- Holds a strobe lamp and aerials above an underwater vehicle, so that it is found when afloat.
- Datum: a flat seat 120 across, sunk 14.7 into the crown of a 533.4 mm hull. It has four M6 threads at ±36 across and ±30 along, and an O-ring 41 × 3 about its middle.
- In the seat's middle a plug, 18 across, stands 28 high. The foot must clear it.
- On top: a clear lamp housing, an oval of 90 × 40, with an O-ring 26.5 × 1.5 and two M4 screws 62 apart. The lamp's stem is 17.8 across and 10 deep.
- The housing must start at least 270 above the hull.
- The lamp's lead ends in that 18 mm plug. It is threaded from above, and needs 60 mm of slack stowed.
- 3.0 MPa outside, dry inside. Side load in a turn at 12 knots: 600 N, 200 above the seat.
- Six a year.

Foot and blade in one piece save a sealed joint, and six a year suit a sand casting in A356, milled at seat and top, and round the foot's rim, which has only 0.2 of play all round in its recess.

The section follows the lamp housing's 90 × 40 oval. Sideways it has a modulus of 13,300 mm³ with its bore, so 120 N m gives 9 MPa. Drag and the bore set the size, not strength.

The blade is 328 long and raked 13° aft, which puts the top face about 305 above the hull, and its lowest edge 295.

The bore has three parts. The top 98 mm is 18.5, so the plug just passes and the lamp's stem is guided. Below that it opens to 24 for the coiled slack, and still leaves 8 mm of wall. An upright pocket, 26 across and 42 deep, clears the plug in the hull, which doesn't follow the rake.

The foot's top follows the hull, and four countersunk screws lie below its surface.

The part in build123d (millimetres):

```python
"""Mast."""

from build123d import *

R = 266.7
MAST_SEAT = 252
MAST_FOOT_D = 120
MAST_RAKE = 13
MAST_CHORD, MAST_THICK, MAST_L = 90, 40, 328
MAST_BORE = 18.5  # the strobe's plug is threaded through it
MAST_SCREWS = [(x, y) for x in (-36, 36) for y in (-30, 30)]
PORT_GROOVE = (2, 1.15)  # for a cord of 1.5
LENS_SEAL = (14, *PORT_GROOVE)
MAST_WAY_D, MAST_WAY_L, MAST_POCKET_L = 24, 230, 42  # the room of the lead's coil, and an upright pocket for its plug
MAST_SCREW_TOP = 263  # height of their heads above the hull's axis
LENS_SCREW_Y = 31
PITCH = {3: 0.5, 4: 0.7, 5: 0.8, 6: 1, 8: 1.25, 10: 1.5, 12: 1.5, 14: 1.5, 16: 1.5, 20: 1.5, 24: 1.5, 32: 1.5}  # fine from M12 on
UP, DOWN = (Align.CENTER, Align.CENTER, Align.MIN), (Align.CENTER, Align.CENTER, Align.MAX)
FLIP = Rot(180, 0, 0)


def axial(y, way=1, angle=0, r=0):
    """With z pointing forward (1) or aft (-1)."""
    return Rot(0, angle, 0) * Pos(0, y, r) * Rot(-90 * way, 0, 0)


def half_section(points, axis=Axis.Y):
    """A face to revolve, from points (along the axis, radius); a third number chamfers that corner."""
    corners = []
    for before, point, after in zip(points[-1:] + points[:-1], points, points[1:] + points[:1]):
        here = Vector(point[:2])
        corners += [here + (Vector(p[:2]) - here).normalized() * point[2] for p in (before, after)] if len(point) > 2 else [here]
    return Face(Wire.make_polygon([(c.Y, c.X, 0) if axis == Axis.Y else (c.Y, 0, c.X) for c in corners]))


def drill(places, *steps):
    """A hole down from each place, in steps of (diameter, depth)."""
    with Locations(*places):
        for d, depth in steps:
            Cylinder(d / 2, depth, align=DOWN, mode=Mode.SUBTRACT)


def tap(places, d, depth, pitch=None):
    """A blind thread, drilled three pitches deeper."""
    pitch = pitch or PITCH[d]
    drill(places, (d, depth), (d - pitch, depth + 3 * pitch))


def drill_point(place, d):
    with Locations(place):
        Cone(0, d / 2, 0.3 * d, align=DOWN, mode=Mode.SUBTRACT)


def countersink(places, d, depth, above=0):
    """The seat of an ISO 10642 screw whose head lies at each place."""
    drill(places, (d * 1.1, depth))
    with Locations(*[place * Pos(0, 0, above) for place in places]):
        Cone(0, 1.12 * d + above, 1.12 * d + above, align=DOWN, mode=Mode.SUBTRACT)


def face_groove(place, r, width, depth):
    add(Solid.revolve(half_section([(-depth, r - width / 2), (-depth, r + width / 2), (0, r + width / 2), (0, r - width / 2)], Axis.Z), 360, Axis.Z).moved(place), mode=Mode.SUBTRACT)


MAST_TOP = Rot(MAST_RAKE, 0, 0) * Pos(0, 0, MAST_L)


def mast_blank(stock=0):
    with BuildPart(mode=Mode.PRIVATE) as mast:
        with BuildSketch(Plane(MAST_TOP * Pos(0, 0, stock))):
            Ellipse(MAST_THICK / 2, MAST_CHORD / 2)
        extrude(amount=-MAST_L - 20)
        split(bisect_by=Plane.XY.offset(2))
        with BuildPart():
            with Locations((0, 0, -stock)):
                Cylinder(MAST_FOOT_D / 2 - 0.2 + stock, 30, align=UP)
            with Locations(Pos(0, 0, -MAST_SEAT) * axial(0)):
                Cylinder(R, 2 * MAST_FOOT_D, mode=Mode.INTERSECT)
    return mast.part


with BuildPart() as mast:
    add(mast_blank())
    drill([MAST_TOP], (MAST_BORE, MAST_L + 10))
    drill([MAST_TOP * Pos(0, 0, MAST_WAY_L - MAST_L)], (MAST_WAY_D, MAST_WAY_L + 10))
    drill_point(MAST_TOP * Pos(0, 0, MAST_WAY_L - MAST_L) * FLIP, MAST_WAY_D)
    drill([FLIP], (MAST_WAY_D + 2, MAST_POCKET_L))
    face_groove(MAST_TOP, *LENS_SEAL)
    tap([MAST_TOP * Pos(0, y) for y in (-LENS_SCREW_Y, LENS_SCREW_Y)], 4, 12)
    countersink([Pos(x, y, MAST_SCREW_TOP - MAST_SEAT) for x, y in MAST_SCREWS], 6, 12, above=3)

result = mast.part
```
